Rear half of the housing that joins a desk lamp's arm to its shade. Origin on the wrist's axis in the parting plane: x along the neck, y down, z rearward; angles run from x toward y.

- Live brass ring, 16.6 mm, at z = 7.3, with a 4 mm tab toward +x. It mustn't turn.
- Live eye, 17 mm, bore 8, z = 8.1 to 16.6. Its 6 mm rod at z = 12.7 swings from 102° to 222° and stops with up to 0.9 N·m.
- M4 axle, 145 N.
- Toggle switch at x = 17: body 8.2 × 5.2 × 7.5 deep, top at y = -7; 5 mm bush; nut seated at y = -10.
- Shade collar: bore 14, 13 deep, starting at x = 25. An M3 screw tip at x = 34, 5.25 mm from the neck's axis, must retain it and stop its roll 150° each way. An 11.5 × 1.5 O-ring gives drag.
- Two 1.5 mm leads to the shade.
- Front half: 2 mm holes at (8.6, ±7); screw pilot at (21.5, 6).

Joint, switch housing and shade bearing are one piece here. A PA6-GF30 moulding keeps the 12 V parts apart and needs only a flat parting, since neck, grooves and bores are all halved by it.

The neck is 19 mm across up to the collar. Its pin is 13.7 mm, which leaves 0.15 mm a side in the bore. The O-ring sits on an 11.5 mm floor and is squeezed by 0.25 mm a side. At x = 34 a groove 3.6 mm wide takes the screw tip, and a 3 mm lug, half of it on this piece, stops the roll. The leads pass through a 6.5 mm bore, which leaves 1.45 mm of wall under that groove.

The switch is clamped through 3 mm of wall, and a rib keeps it from turning. The ring's tab drops into a slot, the eye turns on a 7.7 mm spigot, and the rim's ends stop the rod. Two pegs locate the halves, and one sunk screw closes the neck.

The part in OpenSCAD (millimetres):

```openscad
// Wrist rear. Drawn with y up, so that the rod's 102° to 222° stand here as 258° to 138°; the last line mirrors the part to y down.

$fn = 96;
eps = 0.01;

WRIST_SWING = [138, 258];
ROD_D = 6;
EYE_H = 8.5;
EYE_FLOOR = 1.5;
RING_T = 0.8;
TAB_W = 4;
TAB_X = 7.3;
TAB_SLOT_L = 2.6;
WRIST_BARREL_D = 20.6;
POCKET_D = 17.4;
DRAFT = 0.6;
SPIGOT_D = 7.7;
SPIGOT_GAP = 0.4;
AXLE_HOLE_D = 4.3;
BOSS_D = 8;
WALL = 2;
WRIST_FACE = 7.3;
UPPER_EYE = WRIST_FACE + RING_T;
PEG_D = 1.9;
PEG_L = 2.5;
PEG_CHAMFER = 0.3;
NECK_PEG = [8.6, 7];
NECK_SCREW = [21.5, -6];
TAPPER_D = 2.2;
TAPPER_HEAD_D = 4.2;
TAPPER_SEAT = 3.2;
NECK_D = 19;
NECK_L = 25;
SWITCH_X = 17;
NECK_PIN_D = 13.7;
NECK_END = 37.6;
LEAD_HOLE_D = 6.5;
ORING_X = 28.5;
ORING_SEAT_D = 11.5;
GROOVE_D = 9.4;
GROOVE_W = 3.6;
LUG_HALF = 1.5;
SWITCH_BODY = [8.2, 5.2, 7.5];
SWITCH_IN = 7;
SWITCH_OUT = 10;
BUSH_D = 5;
SWITCH_NUT_D = 9.5;
SCREW_X = 34;


function polar(r, angle) = [r * cos(angle), r * sin(angle)];

// A round that narrows upwards by the draft, or widens if the draft is negative.
module drafted(r, h, draft = DRAFT) {
    cylinder(r1 = r, r2 = r - h * tan(draft), h = h);
}

module barrel(rim, d) {
    drafted(d / 2, rim);
}

module hollow(face, d) {
    r = d / 2 - WALL;
    h = face - WALL;
    foot = r + tan(DRAFT);
    top = r - h * tan(DRAFT);
    rotate_extrude()
        intersection() {
            offset(r = 0.6) offset(delta = -0.6)
                polygon([[-foot, -1], [foot, -1], [top, h], [-top, h]]);
            translate([0, -eps]) square([r + 1, h + 1]);
        }
}

// Runs round the axle, and with the barrel's wall carries the floor on which the ring and the eye bear.
module boss(face) {
    translate([0, 0, -eps]) drafted(BOSS_D / 2, face + eps, -DRAFT);
}

// Room for the rod of the eye; its ends stop the rod.
module window(swing, h) {
    module section(grow)
        linear_extrude(eps)
            offset(delta = ROD_D / 2 + grow)
                polygon([
                    [0, 0],
                    polar(40, swing[0]),
                    polar(40, (swing[0] + swing[1]) / 2),
                    polar(40, swing[1])
                ]);
    hull() {
        section(0);
        translate([0, 0, h - eps]) section(h * tan(DRAFT));
    }
}

// Room for the ring and the eye round a spigot, the axle's hole, and the window whose ends stop the rod of the eye at that height.
module eye_pocket(face, eye, swing) {
    spigot_h = eye + EYE_FLOOR - face;
    difference() {
        union() {
            translate([0, 0, face])
                drafted(POCKET_D / 2, eye - face + EYE_H + 1, -DRAFT);
            translate([0, 0, eye]) window(swing, EYE_H + 1);
        }
        translate([0, 0, face - SPIGOT_GAP])
            drafted(SPIGOT_D / 2 + spigot_h * tan(DRAFT), spigot_h);
    }
    // axle hole
    translate([0, 0, -eps]) drafted(AXLE_HOLE_D / 2, eye + EYE_H + eps, -DRAFT);
}

// Keys the contact ring by its tab, and passes the lead that is soldered to the tab's inner face.
module tab_slot(face) {
    depth = WALL + 0.5;
    translate([TAB_X + 0.2 - TAB_SLOT_L, -(TAB_W + 0.1) / 2, face - depth])
        cube([TAB_SLOT_L, TAB_W + 0.1, depth + eps]);
}

// What the core forms: the hollow, the switch's room with its flat and hole, and the way of the leads.
module wrist_room() {
    r = NECK_D / 2 - WALL;
    difference() {
        union() {
            translate([POCKET_D / 2 + WALL, 0, 0])
                rotate([90, 0, 90])
                    linear_extrude(NECK_L - POCKET_D / 2 - 2 * WALL)
                        difference() {
                            circle(r);
                            translate([SWITCH_IN, -r]) square(2 * r);
                        }
            hollow(WRIST_FACE, WRIST_BARREL_D);
            rotate([0, 90, 0]) cylinder(r = WRIST_FACE - WALL - 0.2, h = SWITCH_X);
            rotate([0, 90, 0]) cylinder(d = LEAD_HOLE_D, h = NECK_END + 2);
        }
        boss(WRIST_FACE);
        // the screw's boss, narrow beside the switch's terminals
        translate([NECK_SCREW.x, NECK_SCREW.y, -eps])
            cylinder(r1 = 2.3, r2 = 4.5, h = 8 + eps);
        // a rib keeps the switch from turning
        translate([SWITCH_X - 6 / 2, SWITCH_IN - 2 - 4.2 / 2, SWITCH_BODY[1] / 2])
            cube([6, 4.2, 5]);
    }
    // bush
    translate([SWITCH_X, 0, 0])
        rotate([-90, 0, 0]) cylinder(r = BUSH_D / 2 + 0.1, h = SWITCH_OUT + 2);
}

module neck() {
    pin = NECK_PIN_D / 2;
    rotate([0, 90, 0])
        rotate_extrude()
            polygon([
                [0, 0],
                [0, NECK_END],
                [pin - 0.5, NECK_END],
                [pin, NECK_END - 0.5],
                [pin, SCREW_X + GROOVE_W / 2],
                [GROOVE_D / 2, SCREW_X + GROOVE_W / 2],
                [GROOVE_D / 2, SCREW_X - GROOVE_W / 2],
                [pin, SCREW_X - GROOVE_W / 2],
                [pin, ORING_X + 1],
                [ORING_SEAT_D / 2, ORING_X + 1],
                [ORING_SEAT_D / 2, ORING_X - 1],
                [pin, ORING_X - 1],
                [pin, NECK_L],
                [NECK_D / 2, NECK_L],
                [NECK_D / 2, 0]
            ]);
    // the lug that stops the roll
    translate([SCREW_X, pin - 0.2 - 2.5 / 2, 0])
        cube([GROOVE_W + 1, 2.5, 2 * LUG_HALF], center = true);
    // nut seat
    translate([SWITCH_X, 0, 0])
        rotate([-90, 0, 0]) cylinder(r = SWITCH_NUT_D / 2 + 0.25, h = SWITCH_OUT);
}

module wrist_half() {
    difference() {
        intersection() {
            union() {
                neck();
                barrel(UPPER_EYE + EYE_H, WRIST_BARREL_D);
            }
            translate([-100, -100, 0]) cube([200, 200, 100]);
        }
        wrist_room();
        eye_pocket(WRIST_FACE, UPPER_EYE, WRIST_SWING);
        tab_slot(WRIST_FACE);
    }
}

module peg() {
    hull() {
        translate([0, 0, -PEG_L])
            cylinder(r = PEG_D / 2 - PEG_CHAMFER, h = PEG_L);
        translate([0, 0, PEG_CHAMFER - PEG_L])
            cylinder(d = PEG_D, h = PEG_L - PEG_CHAMFER + eps);
    }
}

module rear() {
    difference() {
        union() {
            wrist_half();
            for (side = [-1, 1])
                translate([NECK_PEG.x, side * NECK_PEG.y, 0]) peg();
        }
        // screw hole
        translate([NECK_SCREW.x, NECK_SCREW.y, -1])
            cylinder(r = TAPPER_D / 2 + 0.1, h = TAPPER_SEAT + 2);
        // screw head
        translate([NECK_SCREW.x, NECK_SCREW.y, TAPPER_SEAT])
            cylinder(r = TAPPER_HEAD_D / 2 + 0.2, h = NECK_D / 2);
    }
}

mirror([0, 1, 0]) rear();
```
